Design the upturned tip that closes the left wing of a 3.5 m cargo drone and reduces its tip drag.

The datum is the leading edge of the wing's last section. That section is 266 mm long and 45 mm thick with 12 mm of camber. The wing's skins end there and are 0.8 mm thick; the nearest rib is more than 150 mm further in, so your part must also hold the skins' ends in shape. A tube of 16 mm outside diameter reaches the joint 77 mm aft of the datum and 13 mm above the chord plane. A rod behind the leading edge stops 20 mm short of the joint.

Expect about 20 N of side load at 30 m/s, with showers and sun. Every gram here is far from the centre, so keep it light. We build 40 aircraft a year, each with one left tip.

Curved, tapering and hollow: this shape would need a split mould, which 40 pieces a year do not repay. It is powder-printed in PA12 and painted.

A spigot 18 mm long enters between the skins, just short of the rod. It follows their inside with a 0.15 mm glue gap and keeps the skin ends to the wing's section. A sleeve in it, bored 16.2 mm, takes the tube, so the side load passes into the tube as well as the skins.

Outside, the body starts with the wing's own section and curves up until it leans about 75° from the wing. It rises about 173 mm above the chord plane. Chord and thickness shrink on the way, to about 10 mm thick at the top, and the leading edge sweeps back.

The body's walls are about 1 mm. An 18 mm hole in the spigot's end wall lets the powder out and is hidden once the part is bonded.

The model, in build123d:

```python
"""Winglet left. Hollow printed winglet; its spigot is bonded between the skins and takes the tip tube.

x points outboard, y aft and z up. The datum, the leading edge of the wing's last section, lies at (1640, 548, 378).
"""

import math
from bisect import bisect
from build123d import *

BOND = 0.15  # glue line between a skin and what it covers, or between two skins
SIDES = (1, -1)  # upper, lower curve of a section
WING_Y, WING_Z, KINK_X, TIP_X = 548, 378, 620, 1640
ROOT_FOIL, TIP_FOIL = (490, 73, 20), (266, 45, 12)
WING_SKIN = 0.8
WINGLET = [  # length along its curve; x, y and z of the leading edge; cant; section
    (0, TIP_X, WING_Y, WING_Z, 0, *TIP_FOIL), (20, 1660, 550, 381, 14, 262, 41, 11), (42, 1680, 562, 391, 35, 255, 31, 7), (69, 1697, 598, 412, 56, 236, 22, 4),
    (107, 1713, 652, 446, 68, 206, 16, 2), (148, 1727, 709, 485, 72, 175, 13, 1), (188, 1739, 764, 523, 74, 145, 11, 0), (227, 1749, 818, 560, 75, 115, 9, 0)]
WINGLET_TOP = [(740, 512), (850, 545), (940, 551)]
WINGLET_SKIN, WINGLET_SPIGOT = 1, 18
TIP_SPAR = (625, 391)
TIP_TUBE = (16, 13)


def station(rows, y):
    """The row at y, on curves that pass through the given rows and never overshoot them. If their second column starts from 0, the curves start round; the winglet's does not."""
    along = (lambda v: math.sqrt(max(v - rows[0][0], 0))) if rows[0][1] == 0 else float
    knots = [along(row[0]) for row in rows]
    k = min(max(bisect(knots, along(y)) - 1, 0), len(rows) - 2)
    step = knots[k + 1] - knots[k]
    t, out = (along(y) - knots[k]) / step, []
    for values in list(zip(*rows))[1:]:
        rates = [(b - a) / (q - p) for a, b, p, q in zip(values, values[1:], knots, knots[1:])]
        slopes = [rates[0], *(2 * p * q / (p + q) if p * q > 0 else 0 for p, q in zip(rates, rates[1:])), rates[-1]]
        out.append((1 + 2 * t) * (1 - t) ** 2 * values[k] + t * t * (3 - 2 * t) * values[k + 1] + step * t * (1 - t) * ((1 - t) * slopes[k] - t * slopes[k + 1]))
    return out


def along_wing(x):
    return Plane((x, WING_Y, WING_Z), x_dir=(0, 1, 0), z_dir=(1, 0, 0))


def spread(first, last, count):
    return [first + (last - first) * k / (count - 1) for k in range(count)]


def foil_point(u, side, shape, edge, inset=0.0):
    """A point of a NACA four-digit section at u squared of its chord. edge: half the thickness of the trailing edge."""
    chord, thickness, camber = shape

    def outside(v):
        x = v * v
        half = 5 * thickness * (0.2969 * v - 0.126 * x - 0.3516 * x ** 2 + 0.2843 * x ** 3 - 0.1036 * x ** 4)
        return Vector(chord * x, camber * x * (1 - x) * (4.85 - 1.9 * x) + side * (half + edge * x))

    way = (outside(u + 1e-5) - outside(u - 1e-5)).normalized()
    return outside(u) + Vector(way.Y * (1 - u ** 12), -way.X * (1 - u ** 12) - u ** 12) * side * inset


def flank(side, shape, edge, inset=0.0, until=1.0):
    """The upper or lower curve of a section, from its nose to a share of its chord."""
    step = math.sqrt(until) / 12
    point = lambda u: foil_point(u, side, shape, edge, inset)
    ways = [(point(u + 1e-3) - point(u - 1e-3)) * (step / 2e-3) for u in (0, 12 * step)]
    return Edge.make_spline([point(k * step) for k in range(13)], [Vector(0, ways[0].Y), ways[1]], parameters=list(range(13)), scale=False)


def foil(shape, edge, inset=0.0, until=1.0):
    upper, lower = (flank(side, shape, edge, inset, until) for side in SIDES)
    return Wire([upper, Edge.make_line(upper @ 1, lower @ 1), lower])


def wing_foil(x):
    share = max(x - KINK_X, 0) / (TIP_X - KINK_X)
    return tuple(a + (b - a) * share for a, b in zip(ROOT_FOIL, TIP_FOIL))


def rod(d, start, end):
    """A cylinder from one point to another."""
    way = Vector(end) - Vector(start)
    return Solid.make_cylinder(d / 2, way.length, Plane(start, z_dir=way))


def handed(piece, hand):
    """The left piece as it is, or its mirror image."""
    return piece if hand > 0 else piece.mirror(Plane.YZ)


def winglet_body(inset, until):
    sections = []
    for run in spread(0, WINGLET[-1][0], 16):
        x, y, z, cant, chord, thickness, camber = station(WINGLET, run)
        normal = (math.cos(math.radians(cant)), 0, math.sin(math.radians(cant)))
        section = foil((chord - 2.5 * inset, thickness - 2 * inset, camber), 0 if inset else WING_SKIN, until=until)
        sections.append(Plane((x, y + 2.5 * inset, z), x_dir=(0, 1, 0), z_dir=normal) * section)
    with BuildPart() as body:
        add(Solid.make_loft(sections))
        with BuildSketch(Plane.YZ.offset(TIP_X)):
            with BuildLine():
                top = ThreePointArc([(y, z - 2 * inset) for y, z in WINGLET_TOP])
                Polyline(top @ 0, ((top @ 0).X, 600), ((top @ 1).X, 600), top @ 1)
            make_face()
        extrude(amount=200, mode=Mode.SUBTRACT)
    return body.part


hand = 1

start = TIP_X - WINGLET_SPIGOT
spigot = lambda xs, inset, until: Solid.make_loft([along_wing(x) * foil(wing_foil(x), WING_SKIN, inset, until) for x in xs], ruled=True)
with BuildPart() as room:
    add(winglet_body(WINGLET_SKIN, 0.9))
    split(bisect_by=Plane.YZ.offset(TIP_X + 3))
    add(spigot((start + 1.2, TIP_X + 5), WING_SKIN + 1.6, 0.85))
    add(rod(TIP_TUBE[0] + 3, (start, *TIP_SPAR), (TIP_X, *TIP_SPAR)), mode=Mode.SUBTRACT)
with BuildPart() as winglet:
    add(winglet_body(0, 1))
    add(spigot((start, TIP_X + 1), WING_SKIN + BOND, 0.94))
    add(room.part, mode=Mode.SUBTRACT)
    add(rod(TIP_TUBE[0] + 0.2, (start - 1, *TIP_SPAR), (TIP_X + 1, *TIP_SPAR)), mode=Mode.SUBTRACT)
    add(rod(18, (start - 1, 690, 390), (start + 3, 690, 390)), mode=Mode.SUBTRACT)  # lets the powder out

result = handed(winglet.part, hand)
```
